- Seals the joint between a drone's plastic body and its removable canopy against rain and spray, to IP64.
- Lies on the body's flat rim, which is 3 mm wide. The rim's outer corners, from the body's centre, are (±48, ±168.5), (±116, ±129.3), (±138, ±64) and (±170, ±32) mm.
- The canopy's edge is 2.2 mm wide and flush with the rim's outside. Hard stops hold it 2 mm above the rim.
- No screws pass through the joint.
- The canopy comes off for service; the seal should stay on the body.
- Only light closing force is available from six M3 screws.
- One per drone, 3,000 a year.

With six small screws round a rim more than a metre long, the seal must be soft. Closed-cell foam takes little force and doesn't soak up water. A 3 mm sheet closed to the 2 mm gap is squeezed by a third, which leaves room for some waviness in both mouldings.

It is a single closed ring, cut from self-adhesive sheet on a steel-rule die, so there is no butt joint to leak. The adhesive holds it to the body when the canopy comes off.

The ring is 3.2 mm wide and starts 0.2 mm inside the rim's outer edge, so a small error in laying it doesn't push foam out of the joint. It overhangs the rim's inside by about 0.4 mm, where nothing is in its way. The canopy's edge still bears on 2 mm of its width.

The model, in build123d:

```python
"""Canopy gasket."""

from build123d import *

BODY_R = 170
BODY_QUARTER = [(48, 168.5), (116, 129.3), (138, 64), (BODY_R, 32)]
CANOPY_GASKET = 3
CANOPY_GASKET_IN = 0.2
CANOPY_GASKET_W = 3.2


def inset(points, by):
    """A counter-clockwise polygon with each side moved inward."""
    moved = []
    for a, b, c in zip(points[-1:] + points[:-1], points, points[1:] + points[:1]):
        m, n = (Vector(p[1] - q[1], q[0] - p[0]).normalized() for p, q in ((a, b), (b, c)))
        corner = Vector(b) + (m + n) * (by / (1 + m.dot(n)))
        moved.append((corner.X, corner.Y))
    return moved


BODY_HALF = [(x, -y) for x, y in BODY_QUARTER] + BODY_QUARTER[::-1]
BODY_OUTLINE = BODY_HALF + [(-x, y) for x, y in BODY_HALF[::-1]]
CANOPY_GASKET_EDGES = [inset(BODY_OUTLINE, CANOPY_GASKET_IN + by) for by in (0, CANOPY_GASKET_W)]

with BuildPart() as gasket:
    with BuildSketch():
        Polygon(*CANOPY_GASKET_EDGES[0], align=None)
        Polygon(*CANOPY_GASKET_EDGES[1], align=None, mode=Mode.SUBTRACT)
    extrude(amount=CANOPY_GASKET)

result = gasket.part
```
